The user of a marking divider fixes its opening with this part, by finger and thumb alone.

- It clamps a flat arc, 2 mm thick and 15 mm wide, on to a leg 8 mm thick. The arc has a 4.4 mm slot, and the leg has an M4 × 0.7 thread right through.
- At 0.3 N·m the arc must not slide under 64 N. Slackened half a turn, it must slide freely.
- Nothing may stand out behind the leg.
- With the divider shut, a rivet head 4.5 mm across and 2.1 mm high stands on the arc, 10.65 mm from the screw's axis.
- Handled daily with sweaty fingers.
- 6,000 a year.

Grip on the arc comes from a plain collar 9 mm across, which bears 2.3 mm beyond the slot on each side. With friction of 0.15, 0.3 N·m gives about 325 N, and two rubbing faces hold about 97 N against the 64 N asked.

The collar is 4.5 mm high. It lifts the knurled head, so that the fingers have room over the arc and the rivet. The head is 13.5 mm across, so 0.3 N·m takes about 22 N from each finger.

Under the collar the thread gives way to a 3 mm neck, 1.2 mm long, so the collar seats before the thread runs out. At 325 N the neck carries 46 MPa. The shank is 9 mm long: 2 mm in the arc and 7 mm in the leg, ending 1 mm short of its back. A chamfered tip finds the hole.

It is turned from free-cutting 11SMnPb30 and nickel plated against sweat.

The model, in FreeCAD:

```python
"""Lock screw."""

from math import pi

import FreeCAD as App
import Part
from FreeCAD import Vector

THREAD = 4
NECK_D, NECK_L, END_CHAMFER = 3, 1.2, 0.5
KNURL_PITCH, KNURL_DEPTH, HEAD_CHAMFER = 0.75, 0.25, 0.4
LOCK_SCREW = dict(head_d=13.5, head_h=3.5, collar_d=9, collar_h=4.5, shank=9)


def thumb_screw(head_d, head_h, collar_d, collar_h, shank):
    """The collar bears at z = 0, and the shank points to -z."""
    head = Part.makeCylinder(head_d / 2, head_h, Vector(0, 0, collar_h))
    rims = [e for e in head.Edges if isinstance(e.Curve, Part.Circle)]
    head = head.makeChamfer(HEAD_CHAMFER, rims)

    r = head_d / 2
    outline = Part.makePolygon([
        Vector(r + KNURL_DEPTH, 0, collar_h),
        Vector(r, KNURL_DEPTH, collar_h),
        Vector(r - KNURL_DEPTH, 0, collar_h),
        Vector(r, -KNURL_DEPTH, collar_h),
        Vector(r + KNURL_DEPTH, 0, collar_h),
    ])
    groove = Part.Face(outline).extrude(Vector(0, 0, head_h))
    count = round(pi * head_d / KNURL_PITCH)
    knurl = [groove.rotated(Vector(0, 0, 0), Vector(0, 0, 1), i * 360 / count) for i in range(count)]

    r = THREAD / 2
    profile = [(0, -shank), (r - END_CHAMFER, -shank), (r, END_CHAMFER - shank), (r, -NECK_L), (NECK_D / 2, -NECK_L),
               (NECK_D / 2, 0), (collar_d / 2, 0), (collar_d / 2, collar_h), (0, collar_h), (0, -shank)]
    wire = Part.makePolygon([Vector(x, 0, z) for x, z in profile])
    body = Part.Face(wire).revolve(Vector(0, 0, 0), Vector(0, 0, 1), 360)
    return head.cut(knurl).fuse(body).removeSplitter()


result = thumb_screw(**LOCK_SCREW)
Part.show(result)
```
